- Carries a satellite antenna and its cap on top of each rear arm end of a quadcopter.
- Datum: the motor mount's flat upper face, at the antenna's axis, z up. A 10.5 mm hole lies on the axis, with a 3.4 mm screw hole 9 mm to either side, across the arm. Tapping screws 2.9 x 9.5 come from below through a 3 mm floor.
- Antenna: 28 mm across, 56 mm high, 19 g, with a connector under its centre. It is glued to its seat. The mating plug is 9.2 mm across its corners.
- Cap: 59 mm outside and 53 mm inside at its rim. Four radial 2.2 mm tapping screws sit 6 mm above the rim, evenly spaced.
- The antenna needs open sky, and nothing conductive beside it.
- Steady rain runs down the cap.
- 200 a year.

Three things meet here: a small flat on the mount, a connector and a wide cap. I stack them in one printed PA12 piece, which does not screen the antenna.

A foot of 19 x 28 mm and 12 mm high stands on the mount. Two 2.3 mm pilot holes, 9 mm deep, take the screws from below. A 10.5 mm way on the axis passes the plug.

On the foot lies a 59 mm disc, 3 mm thick, which matches the cap's rim and forms the antenna's seat. From it rises a ring 52.6 mm across, 0.2 mm clear inside the cap. The ring stands 11 mm above the seat, but that alone does not keep rain from the connector. In a 0.2 mm gap water climbs by itself, at a contact angle of 70 degrees by 2 x 0.072 x 0.34 / (1000 x 9.81 x 0.0002) = 0.025 m. So it fills the gap to the ring's edge, where wind and shaking push it over, and the cap screws' holes pass right through the ring 6 mm above the seat. In a shut cup, what gets in would stand round the antenna, and its only way out would be past the connector. So the 3 mm floor has two 5 mm drains, 18 mm to either side of the axis across the arm, where they drip clear of the foot and of the mount's open clamp inboard. A drop that hangs in a 5 mm hole can hold up 4 x 0.072 / (1000 x 9.81 x 0.005) = 0.006 m of water, half of it within the floor, so 3 mm may still stay on the seat. The antenna's glue therefore runs all round its foot, and shuts the connector's way.

The ring is 4.5 mm thick, which gives the four radial cap screws enough nylon to bite. Inboard the piece also has a short 3 mm shelf with a 7 mm stud. It is painted orange.

The model, in build123d:

```python
"""Antenna base.

The origin is where the motor's axis crosses the arm tube's. x runs outward along the arm, and z points down:
the mount's upper face is z = -27, and the antenna's axis is at x = 41.
"""

from build123d import *

DOWN = (Align.CENTER, Align.CENTER, Align.MAX)
CUT = Mode.SUBTRACT
PILOT, SMALL_PILOT = 2.3, 1.7  # for tapping screws of 2.9 and 2.2
AERIAL_X = 41
AERIAL_SCREW_Y = 9
SMA_WAY = 10.5
FIN_ROWS = [(-27, 32, 51, 14), (-46, 32, 51, 13.5), (-80, 34, 51, 13), (-81, 34, 49, 12.8), (-112, 38, 48, 6), (-119, 40, 46, 3)]
CAP_FOOT = -39
CAP_D = 59
CAP_SCREW_Z = -48
CAP_FLOOR = 3
CAP_SCREW_ANGLES, CAP_SCREW_R = (45, 135, 225, 315), 28
CAP_DRAIN, CAP_DRAIN_Y = 5, 18  # between the antenna and the ring, and clear of the foot


def both_sides(half):
    """An outline from its half at positive second coordinates."""
    return [*half, *[(p[0], -p[1], *p[2:]) for p in reversed(half)]]


def outline(points, plane=Plane.XY):
    """A sketch through (u, v) or (u, v, corner radius)."""
    if sum(a[0] * b[1] - a[1] * b[0] for a, b in zip(points, [*points[1:], points[0]])) < 0:
        points = points[::-1]
    with BuildSketch(plane) as sketch:
        Polygon(*[p[:2] for p in points], align=None)
        for u, v, r in (p for p in points if len(p) > 2):
            fillet(sketch.vertices().sort_by_distance((u, v, 0))[0], r)
    return sketch.sketch


def holes(places, d, depth):
    """Flat-bottomed holes down from each place."""
    with Locations(*places):
        Cylinder(d / 2, depth, align=DOWN, mode=CUT)


def at_height(points, z):
    return [(x, y, z) for x, y in points]


ALONG_X = Rot(0, 90, 0)
AERIAL_SCREWS = [(AERIAL_X, -AERIAL_SCREW_Y), (AERIAL_X, AERIAL_SCREW_Y)]
CAP_SCREWS = [Pos(AERIAL_X, 0, CAP_SCREW_Z) * Rot(0, 0, a) * Pos(CAP_SCREW_R, 0, 0) * ALONG_X for a in CAP_SCREW_ANGLES]

z, x0, x1, half = FIN_ROWS[0]
r = CAP_D / 2 - 3.2
with BuildPart() as base:
    extrude(outline(both_sides([(x0, half, 2.5), (x1, half, 8)]), Plane.XY.offset(z)), amount=CAP_FOOT - z)
    with Locations((AERIAL_X, 0, CAP_FOOT)):
        Cylinder(CAP_D / 2, CAP_FLOOR, align=DOWN)
        Cylinder(r, 14, align=DOWN)
    extrude(outline(both_sides([(1, 7, 4), (20, 12)]), Plane.XY.offset(CAP_FOOT)), amount=-CAP_FLOOR)
    with Locations((6, 0, CAP_FOOT)):
        Cylinder(3.5, 7, align=DOWN)
    holes([(AERIAL_X, 0, CAP_FOOT - CAP_FLOOR)], 2 * r - 9, 14)
    holes([(AERIAL_X, 0, z)], SMA_WAY, 20)
    holes(at_height(AERIAL_SCREWS, z), PILOT, 9)
    holes(CAP_SCREWS, SMALL_PILOT, 8)
    holes([(AERIAL_X, s * CAP_DRAIN_Y, CAP_FOOT) for s in (-1, 1)], CAP_DRAIN, CAP_FLOOR)  # the only way out for rain: glue all round the antenna's foot shuts the connector's

result = base.part
```
